In the last joint of a prosthetic finger, a return spring needs something to sit on and something to keep it off the tendon beside it. The joint's 3 mm pin turns with the fingertip, and this piece must turn with it, in a slot 6.2 mm wide; from the middle of that slot, the tendon winds in a groove of the pin between +1.0 and +2.4 mm, and the spring, 3.2 mm long, 6.4 mm inside and 7.4 mm outside with the joint bent, fills the other side, where there is room for 8.4 mm in diameter. Small forces, greased, 200 a year.

A sleeve with one flange does both jobs. The sleeve is 5.8 mm in diameter, which leaves the bent spring 0.3 mm a side, and 3.4 mm long for a coil of 3.2 mm. It stops 0.2 mm short of the slot's wall.

The flange is 0.5 mm thick and ends at +1.0 mm, where the tendon's groove begins. At 7.4 mm it is as large as the coil, so no turn can climb over it into the cord, and it clears the 8.4 mm room by 0.5 mm all round.

The bore is 2.94 mm, a press on the 3 mm pin, so that both turn together. Acetal slides well under the spring and gives enough for that press. The piece is round throughout: turned from bar, chamfered 0.4 mm at the spring's end and parted off.

The part in CadQuery (millimetres):

```python
"""Tip spool."""

import cadquery as cq

SPOOL_PRESS_FIT = 0.06  # a pin in reamed acetal
LEAD_IN = 0.4
TENDON_D = 0.6  # the fingers' tendons, of braided polyethylene
SPOOL_PLAY = 0.2
FLANGE_W = 0.5
CORD_PLAY = 0.2
slot, pin_d = 6.2, 3
rim, arbor = 7.4, 5.8  # its sheave is a groove in the pin

spool_bore = pin_d - SPOOL_PRESS_FIT
groove_w = 2 * TENDON_D + CORD_PLAY  # for two strands side by side
sheave_w = groove_w + 2 * FLANGE_W
spool_length = slot - 2 * SPOOL_PLAY

top = spool_length / 2
result = (
    cq.Workplane("XY", origin=(0, 0, -top))
    .circle(arbor / 2)
    .extrude(spool_length - sheave_w)
    .faces("<Z")
    .edges()
    .chamfer(LEAD_IN)
    .faces(">Z")
    .workplane()
    .circle(rim / 2)
    .extrude(FLANGE_W)
    .faces(">Z")
    .workplane()
    .hole(spool_bore)
)
```
